The last gear in each foot of a toy robot turns the axle of the drive wheels, at about 120 rpm and with up to 40 mN m. It is driven by a pinion of 10 teeth, module 0.5, 20°, profile shift +0.4, whose axis is 9.2 mm from the axle, and it must reduce the speed 2.6 times.

Seen from the gear's inner face, the pinion's teeth reach from 0.5 mm before it to 2.3 mm beyond it. The pinion's own large wheel ends where those teeth begin. On the far side the gearbox wall stands 3.5 mm from the inner face, and the gear has to keep the axle from drifting that way. Below the axle there is 7.3 mm to the gearbox floor. The axle is 2 mm steel, knurled under the gear. Greased, indoor use; 200,000 pieces a year.

Ten teeth and a ratio of 2.6 make 26 teeth here, and 9.2 mm centres leave them unshifted. The gear is 14.05 mm across its tips, so it clears the gearbox floor by almost 0.3 mm.

This is the slowest and most heavily loaded gear of the train, so its teeth use all of the pinion's reach, 2.3 mm. They carry 40 / 6.5 = 6.2 N; with a form factor of 0.35 that is 6.2 / (2.3 × 0.5 × 0.35) = 15 MPa, well within acetal.

The torque passes through the press fit, 40 N at the axle's surface. A hub of 4.6 mm lengthens the 1.95 mm bore to 3.35 mm for more grip on the knurl. It also ends 0.15 mm from the gearbox wall and so stops the axle's drift, with acetal sliding on a small ring.

Injection moulding gives teeth, hub and bore in one shot. The gate sits in a shallow ring in the inner face, clear of the teeth.

CAD program (CadQuery, mm):

```python
"""Axle gear."""

import math
import cadquery as cq

MODULE = 0.5
BACKLASH = 0.06
FACE_W = 2
SPUR_TEETH = 26
PRESS_D = 1.95
GEAR_X = [4.2, 1.7, -0.8, -4.4]  # inner face of the wheel on each shaft, from the axle to the crown
CASE_X = 9.3
CASE_WALL = 1.6
WEB_RECESS = (2.3, 4.5, 0.3)


def tan(degrees):
    return math.tan(math.radians(degrees))


def polar(r, degrees, about=(0, 0)):
    return about[0] + r * math.cos(math.radians(degrees)), about[1] + r * math.sin(math.radians(degrees))


def turned(corners):
    """A solid of revolution about z from corners (radius, place along the axis)."""
    return cq.Workplane("XZ").polyline(corners).close().revolve(360, (0, 0), (0, 1))


def tooth_angle(teeth, shift, r):
    """Half the angle that an involute tooth takes up at radius r, in degrees."""
    base, involute = MODULE * teeth / 2 * math.cos(math.radians(20)), lambda a: math.tan(a) - a
    thick = MODULE * (math.pi / 2 + 2 * shift * tan(20)) - BACKLASH
    return math.degrees(thick / (MODULE * teeth) + involute(math.radians(20)) - involute(math.acos(min(base / r, 1))))


def spur(teeth, shift, start, end, addendum=1.05):
    """A gear along z, with a tooth on +x."""
    pitch = MODULE * teeth / 2
    root, tip = pitch + MODULE * (shift - 1.25), pitch + MODULE * (shift + addendum)
    low = max(root + 0.1, pitch * math.cos(math.radians(20)))
    mid = (low + tip) / 2

    def at(r, side, k):
        return polar(r, 360 * k / teeth + side * tooth_angle(teeth, shift, r))

    profile = cq.Workplane("XY", origin=(0, 0, start)).moveTo(*at(root, -1, 0))
    for k in range(teeth):
        if k:
            profile = profile.lineTo(*at(root, -1, k))
        profile = (
            profile.lineTo(*at(low, -1, k))
            .threePointArc(at(mid, -1, k), at(tip, -1, k))
            .lineTo(*at(tip, 1, k))
            .threePointArc(at(mid, 1, k), at(low, 1, k))
            .lineTo(*at(root, 1, k))
        )
    return profile.close().extrude(end - start)


def web_recess():
    inner, outer, deep = WEB_RECESS
    return turned([(inner, 0), (inner + deep, deep), (outer - deep, deep), (outer, 0)])


hub = CASE_X - CASE_WALL - 0.15 - GEAR_X[0]
boss = turned([(0, FACE_W), (2.3 + (hub - FACE_W) * tan(1), FACE_W), (2.3, hub), (0, hub)])

result = (
    spur(SPUR_TEETH, 0, 0, FACE_W + 0.3)
    .union(boss)
    .faces(">Z")
    .workplane(origin=(0, 0, 0))
    .hole(PRESS_D)
    .edges(cq.selectors.NearestToPointSelector((0, 0, 0)))
    .chamfer(0.2)
    .cut(web_recess())
)
```
